A 0.7 kg spray head hangs under a drone's rear motor and must give way when it strikes the crop, then return. This part connects the two, and a 4 mm cable runs down its middle. Its top face, the datum, lies against a 10 mm foam guard. Two M5 screws, 36 mm either side of the axis, pass both in metal bushes 8 mm across and 14 mm long, each with a 15 mm flange under the screw's head.

The head's two-part shell begins 38 mm below the datum and closes round the neck with a 33 mm bore. A 36 mm groove in that bore is full width from 45 to 49 mm down. Two 4 mm pegs, 52.5 mm down, reach in to 11 mm from the axis; they pass on up to 0.4 N m of motor torque. Expect farm chemicals and sun. Build 40,000 a year.

The neck has to bend and spring back, so it is one piece of EPDM, which stands sun and water-based chemicals. Oils and solvents swell it, so oil-based sprays must be washed off after each job, and a swollen neck replaced. Moulding gives it flange, ribs and bead together.

Between flange and shell 33 mm is free to bend. The tube there is 32 mm across, with three ribs of 38 mm. Its bore tapers from 22 mm at the top to 20 mm, so the core pulls out upward, and leaves ample room for the cable.

The lower end fills the shell's bore, and its 36 mm bead sits in the groove, so the head can't pull off. A 4 mm cross hole takes the two pegs. At 0.4 N m each peg presses with about 15 N.

The flange is 5 mm thick. With 10 mm of foam that makes 15 mm on a 14 mm bush, so the screws squeeze the soft parts by 1 mm and then tighten on metal. The flange holes are 7.7 mm, a light grip on the 8 mm bushes.

The part in CadQuery (millimetres):

```python
"""Atomizer neck."""

from math import radians, tan
import cadquery as cq

DRAFT = 1
SOFT_HOLE = 7.7
MOUNT_BOLTS = (20, 36)
NECK_FLANGE = 5
NECK_PEG_Z = -52.5
NECK_PEG_D = 4

GUARD_SCREWS = [(0, MOUNT_BOLTS[1]), (0, -MOUNT_BOLTS[1])]
NECK_SPIGOT = [(16.5, -38), (16.5, -44), (18, -45), (18, -49), (16.5, -50), (16.5, -56)]


def turned(profile):
    """A profile of corners (radius, z) revolved about z."""
    return cq.Workplane("XZ").polyline(profile).close().revolve(360, (0, 0), (0, 1))


ribs = [p for z in (-8, -18, -28) for p in ((16, z), (19, z - 2), (19, z - 5), (16, z - 7))]
neck = turned([(0, 0), (16, 0), *ribs, *NECK_SPIGOT, (0, -56)])

flange = (
    cq.Workplane("XY")
    .polyline([(-24, 0), (-7, 44), (7, 44), (24, 0), (7, -44), (-7, -44)])
    .close()
    .extrude(-NECK_FLANGE)
    .edges("|Z and (<X or >X)")
    .fillet(20)
    .edges("|Z and (<Y or >Y)")
    .fillet(6)
)

bore = turned([(0, 0), (11, 0), (11 - 56 * tan(radians(DRAFT)), -56), (0, -56)])
screw_holes = cq.Workplane("XY").pushPoints(GUARD_SCREWS).circle(SOFT_HOLE / 2).extrude(-NECK_FLANGE)
peg_hole = cq.Workplane("XZ").center(0, NECK_PEG_Z).circle(NECK_PEG_D / 2).extrude(20, both=True)

result = neck.union(flange).cut(bore).cut(screw_holes).cut(peg_hole)
```
